A tracked dredging robot needs two upright side members, 120 a year, that carry its deck and hold one track motor each. Measured from the motor's axis, the deck's underside lies 137 mm up and runs from 710 mm ahead to 115 behind; the ground is 110 below. The motor's 96 mm body passes through, its 112 mm square flange bears on the outside, and four M10 bolts sit at ±44 mm both ways. Two cross tubes, 40 wide and 60 high, pass through at axle height, 603 and 330 ahead. A 4 mm belly plate meets the inner face from 65 ahead to 75 behind, with its underside 62 below the axis. A jammed track puts 330 N m on the motor and pulls its shaft forward with 3.8 kN, 81 mm outboard. Silt must not pack up behind the tracks.

Deck, tubes and belly plate stiffen this member against the outboard pull, and the other loads lie mostly in its own plane, so a flat plate does the job: 5 mm S235, laser cut with every opening in one pass. Each motor bolt, 62 mm from the axis, carries at most 1.3 kN from the torque and 1.0 from the pull, which press on its hole with 46 MPa.

The motor hole is 96.4 mm. The openings for the tubes are 0.6 mm larger than the tubes and sit 0.3 low, so the plate rests on the tubes while it is welded. The lower edge runs 44 mm below the axis, which leaves 13 mm under the tubes. It drops to 62 at the motor, where the lower bolts need metal beneath them and the belly plate comes flush.

Two windows, 130 and 198 mm long and 130 high, let silt wash through. Their corners have a radius of 30 mm. A 90 × 48 mm slot opens the nose.

CAD program (build123d, mm):

```python
"""Frame rail."""

from build123d import *

SIDES = (1, -1)  # left, right
SHEET = 3
CLEAR = {3: 3.2, 4: 4.5, 5: 5.5, 6: 6.6, 8: 9, 10: 11}
LOOSE = 0.3
LINK = 60
LINKS = 32
TEETH = 9
AXLE_Z, SPROCKET_Y = 110, 1270
WHEELBASE = (LINKS - TEETH) * LINK / 2
IDLER_Y = SPROCKET_Y - WHEELBASE
TRACK_MOTOR_D = 96
TRACK_BOLTS = [(a * 44, b * 44) for a in SIDES for b in SIDES]
DECK_Z = 250
DECK_Y = (560, 1385)
RAIL_T = 5
RAIL_END_Y = 1365
RAIL_BOTTOM = 48
CROSS_TUBE, CROSS_YS = (40, 60, 2.5), (IDLER_Y + 87, 940)
RAIL_WINDOWS, RAIL_WINDOW_Z, RAIL_WINDOW_H = [(705, 835), (980, 1178)], 153, 130  # from and to


def about(origin, *points):
    """Points of the side view, measured from a piece's own origin."""
    return [(y - origin[0], z - origin[1]) for y, z in points]


axis, top = (SPROCKET_Y, AXLE_Z), DECK_Z - SHEET
with BuildPart() as rail:
    with BuildSketch() as outline:
        Polygon(*about(axis, (DECK_Y[0], top), (DECK_Y[0], 200), (CROSS_YS[0] - 35, 66), (1160, 66), (1190, RAIL_BOTTOM), (RAIL_END_Y, RAIL_BOTTOM), (RAIL_END_Y, top)), align=None)
        fillet([v for v in outline.vertices() if v.Y < 100], 15)
        Circle(TRACK_MOTOR_D / 2 + 0.2, mode=Mode.SUBTRACT)
        with Locations(*TRACK_BOLTS):
            Circle(CLEAR[10] / 2, mode=Mode.SUBTRACT)
        with Locations(*about(axis, *[(y, AXLE_Z - LOOSE) for y in CROSS_YS])):  # the rail rests on the tubes
            Rectangle(CROSS_TUBE[0] + 2 * LOOSE, CROSS_TUBE[1] + 2 * LOOSE, mode=Mode.SUBTRACT)
        for start, end in RAIL_WINDOWS:  # silt washes through these
            with Locations(*about(axis, ((start + end) / 2, RAIL_WINDOW_Z))):
                RectangleRounded(end - start, RAIL_WINDOW_H, 30, mode=Mode.SUBTRACT)
        with Locations(*about(axis, (CROSS_YS[0] - 32, 194))):
            SlotOverall(90, 48, mode=Mode.SUBTRACT)
    extrude(amount=RAIL_T / 2, both=True)

result = rail.part
```
